In the load brake of a 5 t hand chain hoist, a hand wheel squeezes a friction disc, a ratchet and a second disc against this hub, which is fixed to the drive shaft and carries all three. Measured outward from the shaft's shoulder, a right-hand two-start Tr18x8 thread begins at 7 mm, the ratchet (46.4 mm bore) runs at 7 to 12 mm between discs of 80 mm outside, 46.5 mm bore and 2 mm thickness, and the hand wheel's 48 mm recess ends at 27 mm, of which 2 mm must stay free for wear; the sheave turns 0.5 mm behind the shoulder. The squeeze reaches 4.4 kN, friction only ever turns the hub in the direction that screws it inward, and it must come off from the wheel side for service; 3,000 a year.

Since friction always turns the hub toward the shaft's shoulder, the brake's own thread can hold it, with no key or lock. It is turned from C45.

The flange is 80 mm across, so it backs the whole disc: 4,400 N on 3,330 mm² is 1.3 MPa. It is 5 mm thick, which puts the ratchet at its 7 mm after a 2 mm disc.

A 46 mm boss carries the discs and the ratchet with 0.2 to 0.25 mm of play all round, so they can slide as the brake opens and closes. It runs on into the hand wheel's recess to make the hub 25 mm long. The shaft's thread then engages over 18 mm, one thread diameter, and 2 mm stays free for disc wear.

Two blind 6 mm holes, 32 mm apart in the boss's end, take a pin spanner. That end is open from the wheel side, and the holes leave the flange's friction face whole.

CAD program (CadQuery, mm):

```python
"""Brake hub. The shaft's shoulder is at z = HUB_Z (-37.5), and outward, toward the hand wheel, is -z; z = 0 is the load chain's plane on the sheave."""

import math
import cadquery as cq

SHEAVE_END = 37
THREAD_D, THREAD_PITCH, THREAD_STARTS, THREAD_TIP = 18, 4, 2, 1.4  # ISO 2904 Tr18x8(P4)
LEAD = THREAD_PITCH * THREAD_STARTS
DISC_D = 80
BOSS_D = 46
HUB_T = 5
HUB_Z = -SHEAVE_END - 0.5


def stepped(start, *steps):
    """The outline (r, z) of a shaft from its steps (diameter, end), with chamfered ends."""
    outline = []
    for diameter, end in steps:
        outline += [(diameter / 2, start), (diameter / 2, end)]
        start = end
    (r0, z0), *middle, (r1, z1) = outline
    return [(r0 - 0.6, z0), (r0, z0 + 0.6), *middle, (r1, z1 - 0.6), (r1 - 0.6, z1)]


def turned(outline, bore=0):
    """A round piece about z from its outline (r, z)."""
    return (
        cq.Workplane("XZ")
        .polyline([(bore / 2, outline[0][1]), *outline, (bore / 2, outline[-1][1])])
        .close()
        .revolve(360, (0, 0, 0), (0, 1, 0))
    )


NUT_BORE = THREAD_D - THREAD_PITCH
NUT_ROOT = THREAD_D + 0.5
THREAD_RELIEF = HUB_Z - 7


def thread_grooves(floor, mouth, phase, z0, z1):
    """The grooves of the brake thread from z0 to z1; one crosses +x at z = phase."""
    narrow = THREAD_TIP / 2
    wide = narrow + abs(mouth - floor) / 2 * math.tan(math.radians(15))
    helix = cq.Workplane(obj=cq.Wire.makeHelix(LEAD, LEAD, floor / 2))
    groove = (
        cq.Workplane("XZ")
        .polyline([(floor / 2, -narrow), (mouth / 2, -wide), (mouth / 2, wide), (floor / 2, narrow)])
        .close()
        .sweep(helix, isFrenet=True)
    )
    turns = range(math.floor((z0 - phase - LEAD - wide) / THREAD_PITCH) + 1, math.ceil((z1 - phase + wide) / THREAD_PITCH))
    return [groove.translate((0, 0, phase + k * THREAD_PITCH)) for k in turns]


NUT_PHASE = THREAD_PITCH / 2
HUB_END = THREAD_RELIEF - THREAD_D
BRAKE_HUB = stepped(HUB_END, (BOSS_D, HUB_Z - HUB_T), (DISC_D, HUB_Z))
SPANNER_HOLES, SPANNER_PIN, DRILL_POINT = [(16, 0), (-16, 0)], 6, 1.8

hub = turned(BRAKE_HUB, NUT_BORE)

drill = (
    cq.Workplane("XZ")
    .polyline([(0, 0), (SPANNER_PIN / 2, 0), (SPANNER_PIN / 2, SPANNER_PIN), (0, SPANNER_PIN + DRILL_POINT)])
    .close()
    .revolve(360, (0, 0, 0), (0, 1, 0))
)
for x, y in SPANNER_HOLES:
    hub = hub.cut(drill.translate((x, y, HUB_END)))

for groove in thread_grooves(NUT_ROOT, NUT_BORE - 0.4, NUT_PHASE, BRAKE_HUB[0][1], HUB_Z):
    hub = hub.cut(groove)

result = hub
```
